Needed: 1,500 a year of a carrier that holds a robot's cable harness against the outside of its swinging lower arm, near the shoulder.

Datum: the arm's machined pad, and the line through its two M6 threads, which are 84 mm apart across the arm.

- The pad is about 37 mm high and stands 6 mm above the arm's skin.
- The harness, 46 mm thick in a 50 × 104 mm rubber liner, runs along the arm, midway between the threads.
- Its strap clamp sits 84 mm below the line, with two M5 screws 72 mm apart across the arm.
- Those screws and their lock nuts need 8 mm behind the carrier.
- Below the clamp the harness bends away toward the shoulder and must not rub on an edge.
- Places for cable ties are wanted.
- The arm is about 210 mm wide here. Oil mist.

A flat plate on the pad would leave 6 mm behind it, and the clamp's nuts need 8. I therefore step the plate outward. Two opposite bends of 35° with an 18 mm ramp raise it by 12 mm, which leaves 18 mm over the arm's skin.

It is 3 mm mild steel, laser-cut, bent and powder-coated black. The screwed strip is 36 mm high and fits the pad. The plate is 168 mm wide, inside the arm's width, and the step stiffens it from side to side. Against the harness's pull, which bends the plate about lines parallel to the step, only the 3 mm sheet counts: 100 N at the clamp, 84 mm from the screws, puts 36 MPa on it, and mild steel yields at about 235.

The raised part is 124 mm long and backs nearly all of the liner. At its lower end a third bend turns a 16 mm lip 25° toward the arm, so the harness leaves over a bend and not over a cut edge. Two 5 mm holes near the lip, 120 mm apart, take cable ties.

CAD program (CadQuery, mm):

```python
"""Lower harness plate."""

import math
import cadquery as cq

CLEAR = {3: 3.4, 4: 4.5, 5: 5.5, 6: 6.6, 8: 9, 10: 11, 12: 13.5, 16: 17.5, 20: 22}  # ISO 273
LOW_PAD = (-248, 284)
PAD_PITCH = 84
SHEET = 3
BEND_R = 3
STRAP_PITCH = 72
PLATE_HALF, JOGGLE, JOGGLE_FLAT = 84, 35, 18
JOGGLE_RUN = JOGGLE_FLAT * math.cos(math.radians(JOGGLE)) + (2 * BEND_R + SHEET) * math.sin(math.radians(JOGGLE))
TIE_HOLE = 5  # for the user's cable ties
STRIP = 18
LOW_CLAMP = 200
WING = 124
LIP, LIP_ANGLE = 16, 25
OUTER_R = BEND_R + SHEET


def bend(hinge, radius, slope):
    """The point (y, z) of a bend where the sheet has this slope; a negative radius is below the hinge."""
    a = math.radians(slope)
    return hinge[0] + radius * math.sin(a), hinge[1] + radius * math.cos(a)


def along(point, length, slope):
    """A point further down the sheet, towards -y."""
    a = math.radians(slope)
    return point[0] - length * math.cos(a), point[1] + length * math.sin(a)


# Bend centres in the side view
foot = (-STRIP, OUTER_R)
head = along(bend(foot, -(OUTER_R + BEND_R), JOGGLE), JOGGLE_FLAT, JOGGLE)
brow = along(head, WING, 0)

# The bent sheet, drawn from the side
plate = (
    cq.Workplane("YZ")
    .moveTo(STRIP, 0)
    .lineTo(-STRIP, 0)
    .threePointArc(bend(foot, -OUTER_R, JOGGLE / 2), bend(foot, -OUTER_R, JOGGLE))
    .lineTo(*bend(head, BEND_R, JOGGLE))
    .threePointArc(bend(head, BEND_R, JOGGLE / 2), bend(head, BEND_R, 0))
    .lineTo(*bend(brow, BEND_R, 0))
    .threePointArc(bend(brow, BEND_R, -LIP_ANGLE / 2), bend(brow, BEND_R, -LIP_ANGLE))
    .lineTo(*along(bend(brow, BEND_R, -LIP_ANGLE), LIP, -LIP_ANGLE))
    .lineTo(*along(bend(brow, OUTER_R, -LIP_ANGLE), LIP, -LIP_ANGLE))
    .lineTo(*bend(brow, OUTER_R, -LIP_ANGLE))
    .threePointArc(bend(brow, OUTER_R, -LIP_ANGLE / 2), bend(brow, OUTER_R, 0))
    .lineTo(*bend(head, OUTER_R, 0))
    .threePointArc(bend(head, OUTER_R, JOGGLE / 2), bend(head, OUTER_R, JOGGLE))
    .lineTo(*bend(foot, -BEND_R, JOGGLE))
    .threePointArc(bend(foot, -BEND_R, JOGGLE / 2), bend(foot, -BEND_R, 0))
    .lineTo(STRIP, SHEET)
    .close()
    .extrude(PLATE_HALF, both=True)
)

# Rounded corners of the strip and of the lip
plate = plate.edges("|Z").fillet(8)
plate = plate.faces("<Y").edges("#X").fillet(5)

# Pad, strap and cable tie holes
strap_y = LOW_CLAMP - LOW_PAD[1]
tie_y = -STRIP - JOGGLE_RUN - 108
above = cq.Workplane("XY", origin=(0, 0, 20))
result = (
    plate.copyWorkplane(above)
    .pushPoints([(-PAD_PITCH / 2, 0), (PAD_PITCH / 2, 0)])
    .hole(CLEAR[6])
    .copyWorkplane(above)
    .pushPoints([(-STRAP_PITCH / 2, strap_y), (STRAP_PITCH / 2, strap_y)])
    .hole(CLEAR[5])
    .copyWorkplane(above)
    .pushPoints([(-60, tie_y), (60, tie_y)])
    .hole(TIE_HOLE)
)
```
